- Two of these tie the side plates of a robot's lower leg into a frame, one near the front and one near the rear.
- The side plates are aluminium, 10 mm thick, with inner faces 120 mm apart. Side covers lie over their outer faces.
- The web's outward face also carries a leg cover on four self-adhesive pads, each 25 × 25 mm, centred 38 mm to either side of the middle and 30 mm up and down the leg from it.
- A sideways shove of 150 N on the upper body makes the plates try to slide past each other along the leg: about 180 N on each web.
- Indoors; 100 a year; keep it light.

Sliding plates bend the web in its own plane, so it should be long in the direction of the leg. I make it 120 × 90 × 10 mm, milled from 6061-T6.

At each end 180 N × 60 mm gives about 11 N m. Three M5 threads at 35 mm pitch take it: the outer two are 70 mm apart and see about 155 N each. The screws come through the side plates, countersunk so that the covers lie flat. The threads are 12 mm deep and their drill points stop 7 mm or more short of the window.

That window, 76 × 28 mm with 10 mm corners, takes out metal where the bending is least. Its height is set by the pads, whose inner edges lie 17.5 mm from the middle: they keep 3.5 mm of metal beside it. The pads' outer edges end 2.5 mm inside the web.

CAD program (CadQuery, mm):

```python
"""Shank web."""

import cadquery as cq

SHANK_HALF = 70
LEG_PLATE = 10
WEB = 10
WEB_LONG = 90
SHANK_IN = SHANK_HALF - LEG_PLATE
WEB_BOLTS = (-35, 0, 35)
PITCH = {2: 0.4, 2.5: 0.45, 3: 0.5, 4: 0.7, 5: 0.8, 6: 1, 8: 1.25, 10: 1.5, 12: 1.75}  # metric coarse threads


def drill(body, side, d, depth):
    return (
        body.faces(side)
        .workplane(origin=(0, 0, WEB / 2))
        .pushPoints([(y, 0) for y in WEB_BOLTS])
        .hole(d, depth)
    )


def tap(body, side, d, depth):
    """Tapped holes; the core of a blind one runs on for three pitches."""
    body = drill(body, side, d, depth)
    return drill(body, side, round(d - PITCH[d] + 0.01, 1), depth + 3 * PITCH[d])


half = SHANK_IN

window = (
    cq.Workplane("XY")
    .rect(2 * (half - 22), 28)
    .extrude(WEB)
    .edges("|Z")
    .fillet(10)
)

web = (
    cq.Workplane("XY")
    .box(2 * half, WEB_LONG, WEB, centered=(True, True, False))
    .cut(window)
)
for side in (">X", "<X"):
    web = tap(web, side, 5, 12)

result = web
```
